At each end of a linear axis, two upright bearing plates carry a belt pulley. This part joins them to the beam and sets their distance. Datum: the beam's end face, at the height of the pulley's axis and on the centre plane.

- Beam: four M8 threads at ±20 across and ±20 up, for M8 x 30 button-head screws with heads 14 mm across and 4.4 mm high.
- Bearing plates: inner faces at ±28 across, each with a step 2 mm deep and 13.1 mm long from the beam's end. Their M5 x 16 screws come in from the sides, 8 mm from the datum face and ±12.5 up, and enter 11 mm.
- Pulley: 92 mm across its flanges, which stand 26 mm to each side of the centre plane, and 87.3 mm across the teeth between them; axis 60 mm from the beam.
- Belt: teeth pass at ±41 up.
- Motor reaction: 100 N m about the pulley's axis.
- Yearly need: 240.

The pulley's rim comes within 60 - 46 = 14 mm of the beam, so the plate is 13 mm thick. Its height of 76 mm leaves 3 mm to the belt's teeth above and below. It is 60 mm wide, which fills both 2 mm steps: the bearing plates are located by faces, not by their screws.

Flat bar in 6061-T6 suits this. It is milled all round, because the width sets the distance between the bearings, and anodised black.

Four 8.4 mm holes take the M8 screws. Their button heads clear the pulley's teeth by 2 mm; cap heads, 8 mm high, would strike them. With rows 40 mm apart, the motor's 100 N m puts about 100 / 0.04 / 2 = 1,250 N on each screw. The M5 threads are 13 mm deep and pass the M8 holes with 0.8 mm of metal between. The four short corner edges have 0.5 mm chamfers.

CAD program (build123d, mm):

```python
"""Connecting plate. z = 0 lies on the beam's end face, and z points to the pulley; x is across, y is up."""

import math
from build123d import *

THREADS = {4: (0.7, 3.3), 5: (0.8, 4.2), 6: (1.0, 5.0), 8: (1.25, 6.8)}
DRILL_POINT = 140
LEAD_IN = 0.5
GRID = 40
BLOCK_W = 80
BLOCK_L = 120
PLATE_T = 12
PLATE_X = BLOCK_W / 2 - PLATE_T
COLUMN_Y = 52
INNER_SCREW_Z = 12.5
M5_TAP = 13
LINK_T, LINK_H, LINK_STEP = 13, 76, 2  # connecting plate
LINK_W = 2 * (PLATE_X + LINK_STEP)
M8_HOLE = 8.4
ON_FLOOR = (Align.CENTER, Align.CENTER, Align.MIN)


def turned(profile):
    """A solid of revolution about z from corners (radius, z)."""
    with BuildPart() as part:
        with BuildSketch(Plane.XZ):
            Polygon(*profile, align=None)
        revolve(axis=Axis.Z)
    return part.part


def point_length(d):
    return d / 2 / math.tan(math.radians(DRILL_POINT / 2))


def drill_depth(size, tap_depth):
    """How deep the full diameter of the tap drill goes under a blind thread."""
    return tap_depth + 2 * THREADS[size][0]


def tapped_hole(size, depth):
    """A blind tapped hole down from z = 0, with its drilled run-out."""
    drill, floor = THREADS[size][1], -drill_depth(size, depth)
    return turned([(0, 0), (size / 2, 0), (size / 2, -depth), (drill / 2, -depth), (drill / 2, floor), (0, floor - point_length(drill))])


with BuildPart() as plate:
    Box(LINK_W, LINK_H, LINK_T, align=ON_FLOOR)
    chamfer(plate.edges().filter_by(Axis.Z), LEAD_IN)
    with GridLocations(GRID, GRID, 2, 2):
        Hole(M8_HOLE / 2)
    with Locations(*[Plane(origin=(sx * LINK_W / 2, sy * INNER_SCREW_Z, BLOCK_L / 2 - COLUMN_Y), z_dir=(sx, 0, 0)) for sx in (1, -1) for sy in (1, -1)]):
        add(tapped_hole(5, M5_TAP), mode=Mode.SUBTRACT)

result = plate.part
```
